A cradle with an ultrasonic probe rolls 10° each way on this plate, at the front of a crawler.

Datum: the roll axis, at the plate's front face.
- Roll bearing: a plastic bush, 8 mm outside and 4 long, with a flange 12 across and 1 thick. The cradle runs on the flange, 0.3 mm ahead of the datum.
- A 3 mm pin in the cradle, 14 mm above the axis, reaches 3.3 mm in and must stop the roll.
- Behind: two blocks from 18.5 to 34.9 mm out, 22 down to 20 up, with M4 threads 28.5 out and 15 up, and 27 out and 6 down.
- The probe reaches back through the plate, sweeping 18 mm to each side and up to 9.4 mm below the axis.
- The cradle's cheeks, 17.8 to 21.3 mm out, strike the plate with 600 N in all when they hit an edge.
- Arms pass 35.5 mm out. Salt water. 150 a year.

The 600 N decide where the metal goes. Below the axis the plate is an arch 37 mm wide, open for the probe, and its legs start where the blocks behind them do. Each cheek lands on a strip of leg 2.8 mm wide and about 11 high, so 300 N give about 10 N/mm², straight through into the block. That is with the cradle level. Rolled 10°, one cheek swings inward over the arch until only about 2 mm² of it still meets the leg, and 300 N give about 150 N/mm² there. 316 yields at about 200, so it holds, but with little to spare.

It is 4 mm of 316, milled and passivated, because the cheeks would knock the anodising off aluminium. At 70 mm wide it clears the arms by half a millimetre.

The front has a round recess, 46 mm across and 0.7 deep. The bush's flange sits in it and stands 0.3 proud, as the cradle needs. A curved slot 3.2 mm wide, 14 mm above the axis, takes the pin, and its ends stop the roll at 10°. The lower screws are countersunk.

The part in CadQuery (millimetres):

```python
"""Back plate."""

from math import cos, radians, sin
import cadquery as cq

SIDES = (1, -1)  # right, left
CLEAR = {2: 2.4, 2.5: 2.9, 3: 3.4, 4: 4.5, 5: 5.5, 6: 6.6}
SUNK_HEAD = {3: (6.72, 2), 4: (8.96, 2.5), 5: (11.2, 3)}  # ISO 10642: across, key
ROLL_BUSH = (6, 8, 4, 12)
LEAD = 0.3  # lead-in chamfers
TIGHT = 0.02
ROLL_RANGE = 10
ROLL_STOP_R = 14
ROLL_STOP_W = 3.2
BACK_W, BACK_T, BACK_Z, BACK_RECESS = 70, 4, (-22.5, 22.5), 46
RECESS_T = 0.7
BLOCK_X = 18.5
BOLT_AT, LOW_SCREW_AT = (28.5, 15), (27, -6)


def front(y):
    """A workplane across y, drawn in x and z; its normal points toward the front."""
    return cq.Workplane("XZ", origin=(0, y, 0))


def polar(r, angle):
    """A point at radius r, turned by angle from straight up."""
    return r * sin(angle), r * cos(angle)


plate = (
    front(0)
    .center(0, sum(BACK_Z) / 2)
    .rect(BACK_W, BACK_Z[1] - BACK_Z[0])
    .extrude(-BACK_T)
    .edges("|Y")
    .fillet(1)
)

# the probe reaches back through this arch, whose legs stand behind the cradle's cheeks
arch_z = (BACK_Z[0] - 10, -8)
arch = (
    front(0)
    .center(0, sum(arch_z) / 2)
    .rect(2 * BLOCK_X, arch_z[1] - arch_z[0])
    .extrude(-BACK_T)
    .edges("|Y")
    .fillet(4)
)

# curved slot for the roll stop
play = 0.1 / ROLL_STOP_R
swing = radians(ROLL_RANGE) - play
inner, outer = ROLL_STOP_R - ROLL_STOP_W / 2, ROLL_STOP_R + ROLL_STOP_W / 2
mid_x, mid_z = polar(ROLL_STOP_R, swing)
tip_x = mid_x + ROLL_STOP_W / 2 * cos(swing)
tip_z = mid_z - ROLL_STOP_W / 2 * sin(swing)
slot = (
    front(0)
    .moveTo(*polar(outer, -swing))
    .threePointArc((0, outer), polar(outer, swing))
    .threePointArc((tip_x, tip_z), polar(inner, swing))
    .threePointArc((0, inner), polar(inner, -swing))
    .threePointArc((-tip_x, tip_z), polar(outer, -swing))
    .close()
    .extrude(-BACK_T)
)

recess = front(0).circle(BACK_RECESS / 2).extrude(-RECESS_T)
plate = plate.cut(arch).cut(slot).cut(recess)

# fitting bore with a lead-in
bore = ROLL_BUSH[1] - TIGHT
plate = (
    plate.copyWorkplane(front(RECESS_T))
    .pushPoints([(0, 0)])
    .cskHole(bore, bore + 2 * LEAD, 90)
)

# screw holes
plate = (
    plate.copyWorkplane(front(0))
    .pushPoints([(s * BOLT_AT[0], BOLT_AT[1]) for s in SIDES])
    .hole(CLEAR[4])
)
plate = (
    plate.copyWorkplane(front(0))
    .pushPoints([(s * LOW_SCREW_AT[0], LOW_SCREW_AT[1]) for s in SIDES])
    .cskHole(CLEAR[4], SUNK_HEAD[4][0], 90)
)

result = plate
```
